Please design the front left arm of a folding mini drone. It houses one rotor drive and folds 122 degrees by hand. Datum: rotor axis; height 0 at the underside of the cover's plate; +x outward, +y rearward; angles anticlockwise from +x.

- Hinge at (-51, 2.2): 3.5 mm journal, faces at heights 1.7 and 6.73, pocket radius 5.65. A rubber ring, 3.5 x 1.5, on the lower face is squeezed to 1.15.
- The body's sprung pip, at radius 5.05, stands at 214 degrees with the arm open and 92 folded. It must hold both positions, against walls of the body that stop the neck at each end.
- Motor: 7 x 16.5 mm, axis at height 5.2, front at x = -8.4, pressed up by a foam pad on the cover; two 0.7 mm leads run to the body.
- Upper bush: 3.5 x 2 mm, from height 8.4. Crown wheel: 12 mm across.
- Cover sleeves, 3.8 mm wide with 1.6 mm holes, reach height 2.6 at (-6.7, ±4.9) and (-28.6, 0). Its hook, 2.6 mm wide, grips at height 7, x = 7.5.
- Guard tongue: 7.8 x 2.1 mm, forked to pass the hook, entering from the nose above the hook's ledge.

Knock: 10 N at the rotor. Yearly: 100,000.

The motor decides the section: a channel 9.2 mm wide with 1.05 mm walls leaves about 7 mm at the motor's axis. It is open below, so motor, gears and shaft all go in from one side. I mould it in ABS; only the guard socket needs a slide.

Two saddles and two end stops place the motor, and six vents in the bevelled edges cool it. Screw columns beside the pod and a boss behind the motor have 1.1 mm pilots for 1.4 mm thread-forming screws.

At the hinge the arm drops to 4.8 mm high. Two 1.5 mm ribs tie the hinge sleeve to the beam. Where they step over the rubber ring, 10 N x 47.4 mm gives roughly 30 MPa, against about 40 for ABS, so this place needs a test.

Two lobes reach 5.5 mm from the hinge; at each end of the fold, one stands 11.5 degrees past the pip. A 1.8 mm notch lets the leads out close to the hinge.

The part in CadQuery (millimetres):

```python
"""Front left arm."""

import math
import cadquery as cq

WALL = 1  # ABS walls and ribs
DRAFT = 0.7  # degrees
PLAY = 0.1  # a side, between mouldings
SCREW = 1.4  # thread-forming screws
PILOT = 1.1
BOSS = 3.2
SUNK_SCREW = 6  # countersunk, under the arms
SUNK_BY = 0.15
FRONT = dict(reach=51, offset=2.2, sweep=-34, fold=122, flare=-41, step=-38, slant=27, lean=35, heel=-35.5, notch=144)
BEAM_W = 9.2
BEAM_H = 10
BEAM_WALL = 1.05  # leaves just the motor's diameter inside
BEVEL = 2
NECK_LOW = 1.9
NECK_TOP = 6.7
HEEL_RAMP = 2.4
DRUM_R = 5
DRUM_ROOF = 1.6
JOURNAL = 3.5
NECK_RIBS = (1.25, 1.5)  # their place to each side of the neck's middle, and their thickness
RING_ROOM = 7.3  # the ribs step up over the friction ring
LEAD_NOTCH = 1.8  # the motor leads leave the drum upward, close to its axis
HINGE_RING = (1.5, 1.15)  # friction ring: its cord and the gap that squeezes it
LOBE_R = 5.5
LOBE_PAST = 11.5  # degrees that a lobe stands past the pip when the arm is at its stop
DETENT_RAMP = 30  # degrees
DETENT_LAND = 0.3
POD_R = 7.4
POD_NOSE_R = 5.5
POD_NOSE_AT = 3.9
POD_H = 11
POD_BEVEL = 0.8
POD_RECESS = 0.5
CROWN_D = 6.4  # raised ring round the shaft
CROWN_TOP = 11.3
GUARD_SLOT = (8, 2.3)  # width, height
GUARD_LEVEL = 7
GUARD_BACK = 4.3
GUARD_WINDOW = (1.6, 1.6)
GUARD_WINDOW_AT = (5.6, 2.2)
ROOF_PIP = (7, 1.3, 0.3)  # between the windows: place, diameter, height
VENT = (2.1, 1.4)
VENT_FIRST = -10.9
VENT_PITCH = 4.8
VENT_COUNT = 3
VENT_Y = 3.2
EAR_AT = (-6.7, 4.9)
EAR_D = 3.8
EAR_H = 2.6
COLUMN_D = 2.9  # a full wall round the screw
COVER_SCREW_AT = -28.6
HOOK_X = (6.2, 7.5)  # a hook holds the cover at the pod's nose, between the prongs of a guard
HOOK_W = 2.6
HOOK_BARB = (0.55, 1.2)  # reach and height
MOTOR_D = 7  # coreless motor 716
MOTOR_L = 16.5
MOTOR_FACE = -8.4
MOTOR_Z = 5.2
MOTOR_STOP = 2.6  # the ribs before and behind the can end this far over its axis
CRADLES = [VENT_FIRST - (k + 0.5) * VENT_PITCH for k in range(VENT_COUNT - 1)]  # ribs between the vents
SHAFT_D = 2
GRIP = 0.04  # interference of the bush and the motor's saddles; the bush is also trapped between its seat and the rotor
BUSH_D = 3.5
BUSH_L = 2
BUSH_Z = (-0.8, 8.4)


def tan(degrees):
    return math.tan(math.radians(degrees))


def both(half):
    """An outline from its +x half."""
    return [*half, *[(-x, y) for x, y in reversed(half)]]


def box(x0, x1, y0, y1):
    return [(x0, y0), (x1, y0), (x1, y1), (x0, y1)]


def outline(points, insets):
    """Anticlockwise corners (x, y), with each side moved in by its own amount."""
    spots = [cq.Vector(x, y, 0) for x, y in points]
    ways = [(after - spot).normalized() for spot, after in zip(spots, spots[1:] + spots[:1])]
    corners = []
    for k, spot in enumerate(spots):
        come, go = ways[k - 1], ways[k]
        tip = spot + (go * insets[k - 1] - come * insets[k]) * (1 / come.cross(go).z)
        corners.append((tip.x, tip.y))
    return corners


def prism(points, z0, z1, draft, plane="XY"):
    """An outline drawn at z0 and run to z1, leaning in by draft (one angle, or one for each side)."""
    drafts = draft if isinstance(draft, tuple) else (draft,) * len(points)
    far = outline(points, [tan(d) * abs(z1 - z0) for d in drafts])
    return (
        cq.Workplane(plane)
        .workplane(offset=z0)
        .polyline(points)
        .close()
        .workplane(offset=z1 - z0)
        .polyline(far)
        .close()
        .loft(ruled=True)
    )


def drafted(plan, z0, z1, draft, inset=0):
    """A plan drawn at z0 and run to z1, leaning in by draft. plan: a function of the workplane and the inset."""
    start = plan(cq.Workplane("XY").workplane(offset=z0), inset)
    return plan(start.workplane(offset=z1 - z0), inset + tan(draft) * (z1 - z0)).loft(ruled=True)


def posts(spots, d, z0, z1, draft=DRAFT):
    """Round bosses or holes, d across at z0 and narrowing toward z1."""
    height = abs(z1 - z0)
    way = cq.Vector(0, 0, math.copysign(1, z1 - z0))
    return cq.Workplane("XY").newObject([
        cq.Solid.makeCone(d / 2, d / 2 - tan(draft) * height, height, cq.Vector(x, y, z0), way)
        for x, y in spots
    ])


ORIGIN = [(0, 0)]
HINGE = [(-FRONT["reach"], FRONT["offset"])]
ROOT = -FRONT["reach"] - 2 * DRUM_R


def neck_side(way, inset):
    """Where one side of the neck leaves the beam, and where it runs into the hinge drum."""
    cx, cy = HINGE[0]
    dx, dy = FRONT["flare"] - cx, way * BEAM_W / 2 - cy
    angle = math.atan2(dy, dx) + way * math.acos(DRUM_R / math.hypot(dx, dy))
    touch = (cx + math.cos(angle) * (DRUM_R - inset), cy + math.sin(angle) * (DRUM_R - inset))
    y = way * (BEAM_W / 2 - inset)
    return (touch[0] - (y - touch[1]) * math.tan(angle), y), touch


def beam_plan(workplane, inset):
    (left, left_touch), (right, right_touch) = neck_side(1, inset), neck_side(-1, inset)
    return (
        workplane.moveTo(*right_touch)
        .lineTo(*right)
        .lineTo(0, right[1])
        .lineTo(0, left[1])
        .lineTo(*left)
        .lineTo(*left_touch)
        .threePointArc((inset - FRONT["reach"] - DRUM_R, FRONT["offset"]), right_touch)
        .close()
    )


def pod_plan(workplane, inset):
    big, small = POD_R - inset, POD_NOSE_R - inset
    c = (POD_R - POD_NOSE_R) / POD_NOSE_AT
    s = math.sqrt(1 - c * c)
    a, b = (big * c, big * s), (POD_NOSE_AT + small * c, small * s)
    return (
        workplane.moveTo(*a)
        .threePointArc((-big, 0), (a[0], -a[1]))
        .lineTo(b[0], -b[1])
        .threePointArc((POD_NOSE_AT + small, 0), b)
        .close()
    )


def arm_body(wall=0):
    """Beam, neck, drum and pod as one solid; with wall, the room inside."""
    top = BEAM_H - wall
    edge = BEAM_W / 2 - BEVEL - tan(DRAFT) * BEAM_H - wall * tan(22.5)
    bevels = (
        cq.Workplane("YZ", origin=(ROOT, 0, 0))
        .polyline(both([(edge + top + 1, -1), (edge, top)]))
        .close()
        .extrude(1 - ROOT)
    )
    slant, lean = tan(FRONT["slant"]), FRONT["lean"]
    floor, foot = NECK_TOP - wall, wall * tan((90 - lean) / 2)
    step = (
        cq.Workplane(cq.Plane(origin=(FRONT["step"], 0, 0), xDir=(1, -slant, 0), normal=(-slant, -1, 0)))
        .polyline([(-30, floor), (foot, floor), (foot + 6 * tan(lean), floor + 6), (-30, floor + 6)])
        .close()
        .extrude(20, both=True)
    )
    body = drafted(beam_plan, 0, BEAM_H + 1, DRAFT, wall).intersect(bevels).cut(step)
    if wall:
        return body.union(drafted(pod_plan, 0, POD_H - POD_RECESS - wall, DRAFT, wall))
    rim = POD_H - POD_BEVEL
    return (
        body.union(drafted(pod_plan, 0, rim, DRAFT))
        .union(drafted(pod_plan, rim, POD_H, 45, tan(DRAFT) * rim))
    )


def neck_ribs():
    """Two ribs from the hinge sleeve into the beam."""
    sleeve = JOURNAL / 2 + PLAY
    middle = [
        (sleeve - FRONT["reach"], FRONT["offset"] * (1 - sleeve / (FRONT["reach"] + FRONT["flare"]))),
        (FRONT["flare"], 0),
        (FRONT["step"] + 3, 0),
    ]
    place, thickness = NECK_RIBS

    def rib(y):
        low = [(x, at + y - thickness / 2) for x, at in middle]
        high = [(x, at + y + thickness / 2) for x, at in middle]
        return prism(low + high[::-1], NECK_LOW - PLAY, BEAM_H, -DRAFT)

    ring_room = posts(HINGE, RING_ROOM, NECK_LOW - 2 * PLAY + HINGE_RING[1], 0, -DRAFT)
    return rib(place).union(rib(-place)).cut(ring_room)


def detent_tooth(tip, foot):
    """The outline of a lobe, on the +x axis of its hinge."""
    half = DETENT_LAND / 2
    wide = half + (tip - foot) / tan(DETENT_RAMP)
    return [(foot, -wide), (tip, -half), (tip, half), (foot, wide)]


def at_hinge(shape, angle):
    return shape.rotate((0, 0, 0), (0, 0, 1), angle).translate((*HINGE[0], 0))


EARS = [(EAR_AT[0], way * EAR_AT[1]) for way in (1, -1)]
COVER_SCREW = [(COVER_SCREW_AT, 0)]

inner = BEAM_W / 2 - WALL / 2
tail = MOTOR_FACE - MOTOR_L
room = arm_body(BEAM_WALL)

# Saddles, which the foam pad presses the motor into, and stops before and behind it
for x in CRADLES:
    room = room.cut(prism(box(x - WALL / 2, x + WALL / 2, -inner, inner), MOTOR_Z, BEAM_H, -DRAFT))
room = room.union(
    cq.Workplane("YZ", origin=(MOTOR_FACE, 0, MOTOR_Z)).circle((MOTOR_D - GRIP) / 2).extrude(-MOTOR_L)
)
stop = cq.Workplane("XY").box(WALL, 2 * inner, BEAM_H - MOTOR_Z - MOTOR_STOP, centered=(False, True, False))
for x in (MOTOR_FACE + 0.05, tail - WALL - 0.05):
    room = room.cut(stop.translate((x, 0, MOTOR_Z + MOTOR_STOP)))

# Hinge sleeve with its ribs and roof, cover boss, bush housing and guard socket
room = (
    room.cut(posts(HINGE, JOURNAL + 2 * (PLAY + WALL), NECK_LOW - 2 * PLAY + HINGE_RING[1], NECK_TOP, -DRAFT))
    .cut(neck_ribs())
    .cut(posts(HINGE, 2 * DRUM_R - WALL, NECK_TOP - DRUM_ROOF, NECK_TOP, -DRAFT))
    .cut(posts(COVER_SCREW, BOSS, EAR_H, BEAM_H, -DRAFT))
    .cut(posts(ORIGIN, BUSH_D + 2 * WALL, BUSH_Z[1] + 0.45, POD_H, -DRAFT))
    .cut(prism(box(GUARD_BACK - WALL, 2 * POD_R, -POD_R, POD_R), GUARD_LEVEL - WALL - 0.05, POD_H, -DRAFT))
)

# Screw columns beside the pod
x, y = EAR_AT[0], EAR_AT[1] + COLUMN_D / 2
lean_in = tan(DRAFT) * (BEAM_H - EAR_H)
column_foot = cq.Sketch().rect(COLUMN_D, 2 * y).vertices().fillet(COLUMN_D / 2 - 0.05)
column_top = (
    cq.Sketch()
    .rect(COLUMN_D - 2 * lean_in, 2 * (y - lean_in))
    .vertices()
    .fillet(COLUMN_D / 2 - 0.05 - lean_in)
)
column_roof = (
    cq.Workplane("YZ", origin=(x, 0, 0))
    .polyline(both([(y + 1, 0), (y + 1, BEAM_H - BEVEL - 1.3), (BEAM_W / 2 - 1, BEAM_H - BEVEL + 0.5)]))
    .close()
    .extrude(2, both=True)
)
columns = (
    cq.Workplane("XY", origin=(x, 0, EAR_H))
    .placeSketch(column_foot, column_top.moved(cq.Location(cq.Vector(0, 0, BEAM_H - EAR_H))))
    .loft(ruled=True)
    .intersect(column_roof)
)
part = arm_body().union(columns)

# The detent's lobes, for the open and the folded arm
# The pip stands on the body's side of the hinge; each lobe has just passed it at its end of the fold.
past = math.copysign(LOBE_PAST, FRONT["fold"])
lobe = prism(detent_tooth(LOBE_R, DRUM_R - 0.3), NECK_LOW, NECK_TOP, 0.5)
for turn in (past, FRONT["fold"] - past):
    part = part.union(at_hinge(lobe, 180 - FRONT["sweep"] - turn))

part = part.cut(room).cut(posts(EARS, EAR_D + 2 * PLAY, EAR_H, -1, -DRAFT))

# Pilot holes for the screws, with a lead-in
part = (
    part.cut(posts(EARS + COVER_SCREW, PILOT, EAR_H, SUNK_BY + SUNK_SCREW + 0.6))
    .cut(posts(EARS + COVER_SCREW, SCREW, EAR_H, EAR_H + 0.2, 40))
)

# The underside rises to the neck
heel = FRONT["heel"]
part = part.cut(
    cq.Workplane("XZ")
    .polyline([(ROOT, -1), (heel, -1), (heel, 0), (heel - HEEL_RAMP, NECK_LOW), (ROOT, NECK_LOW)])
    .close()
    .extrude(10, both=True)
)

# Hinge bore, and the way out for the leads
part = (
    part.cut(cq.Workplane("XY").pushPoints(HINGE).circle(JOURNAL / 2 + PLAY).extrude(BEAM_H))
    .cut(posts(HINGE, JOURNAL + 0.8, NECK_TOP, NECK_TOP - 0.4, 45))
)
# A slit through the drum's roof and wall; the leads are laid in with their plug on.
slit = prism(
    box(JOURNAL / 2 + 2 * PLAY + WALL, DRUM_R + 1, -LEAD_NOTCH / 2, LEAD_NOTCH / 2),
    NECK_TOP + PLAY, 0, (-DRAFT, 0, -DRAFT, -DRAFT),
)
part = part.cut(at_hinge(slit, FRONT["notch"]))

# Pod roof: a shallow dish with a raised ring round the shaft
roof = POD_H - POD_RECESS
part = (
    part.cut(drafted(pod_plan, roof, POD_H + 0.1, -20, POD_BEVEL + 0.9))
    .union(posts(ORIGIN, CROWN_D, roof, CROWN_TOP, 20))
    .cut(cq.Workplane("XY").circle((SHAFT_D + 0.8) / 2).extrude(CROWN_TOP))
    .cut(cq.Workplane("XY").circle((BUSH_D - GRIP) / 2).extrude(BUSH_Z[1] + BUSH_L))
    .union(posts([(ROOF_PIP[0], 0)], ROOF_PIP[1], roof, roof + ROOF_PIP[2], 20))
)

# The slot that takes a propeller guard's tongue; it widens toward its mouth.
part = part.cut(prism(
    box(-GUARD_SLOT[0] / 2, GUARD_SLOT[0] / 2, GUARD_LEVEL, GUARD_LEVEL + GUARD_SLOT[1]),
    GUARD_BACK, POD_NOSE_AT + POD_NOSE_R + 1, -DRAFT, "YZ",
))
x, y = GUARD_WINDOW_AT
part = part.cut(
    cq.Workplane("XY", origin=(0, 0, GUARD_LEVEL + 1))
    .pushPoints([(x, y), (x, -y)])
    .rect(*GUARD_WINDOW)
    .extrude(POD_H - GUARD_LEVEL)
    .edges("|Z")
    .fillet(0.3)
)

# Three windows in each bevel; their sills slope inward.
low, sill = BEAM_H - BEVEL - 0.4, VENT_Y + VENT[1] / 2 - 0.9
vent = prism(
    box(VENT_FIRST - VENT[0] / 2, VENT_FIRST + VENT[0] / 2, VENT_Y - VENT[1] / 2, sill),
    low, BEAM_H + 0.1, (-DRAFT, -DRAFT, -45, -DRAFT),
)
for k in range(VENT_COUNT):
    window = vent.translate((-k * VENT_PITCH, 0, 0))
    part = part.cut(window).cut(window.mirror("XZ"))

# The cover's hook comes up through the floor of the guard socket
half = HOOK_W / 2 + PLAY
part = part.cut(prism(
    box(HOOK_X[0] - HOOK_BARB[0], HOOK_X[1] + 0.05, -half, half),
    GUARD_LEVEL + PLAY, GUARD_LEVEL - 2 * WALL, -DRAFT,
))

result = part
```
